- Backs the coil spring that keeps a steering clutch engaged on a tracked carrier.
- Turns with a hexagon axle, 30 mm across flats.
- Datum: the end face of a splined sleeve on that axle, 41 mm in outside diameter. The seat lies against it.
- On the other side a drive wheel's steel hub, a hexagon 41 mm across flats, starts 4 mm from the datum. Nothing clamps the stack: the spring holds the seat on the hub, the sleeve has 0.5 mm of end play, and the wheel's inward thrust goes through the seat to the sleeve.
- The spring, of 4 mm wire and 52 mm outside, surrounds the sleeve and pushes with 240 to 300 N.
- The clutch's skirt, 59 mm outside, comes within 7 mm.
- Open to mud and grease. 200 a year.

This is a washer with a hexagon hole, so it is laser-cut from 4 mm S355 and zinc plated against the wet.

The 4 mm fills the space between sleeve and hub. It therefore also passes the wheel's thrust on to the sleeve, flat to flat. The outside is 56 mm, so the 52 mm spring bears on its full wire with 2 mm to spare all round.

The spring presses at 24 mm radius, and the hub behind supports the plate out to between 20 and 24 mm. The overhang is so small that 300 N hardly bends it.

The hole is 30.4 mm across flats. It slides along the axle by hand yet turns with it, so the spring's end doesn't rub.

The model, in CadQuery:

```python
"""Spring seat. z = 0 is the middle of its thickness; the datum, the sleeve's end face, is at z = -2."""

import math
import cadquery as cq

HEX_AXLE = 30
SEAT_T = 4

result = (
    cq.Workplane("XY")
    .workplane(offset=-SEAT_T / 2)
    .circle(56 / 2)
    .polygon(6, 2 * (HEX_AXLE + 0.4) / math.sqrt(3))
    .extrude(SEAT_T)
)
```
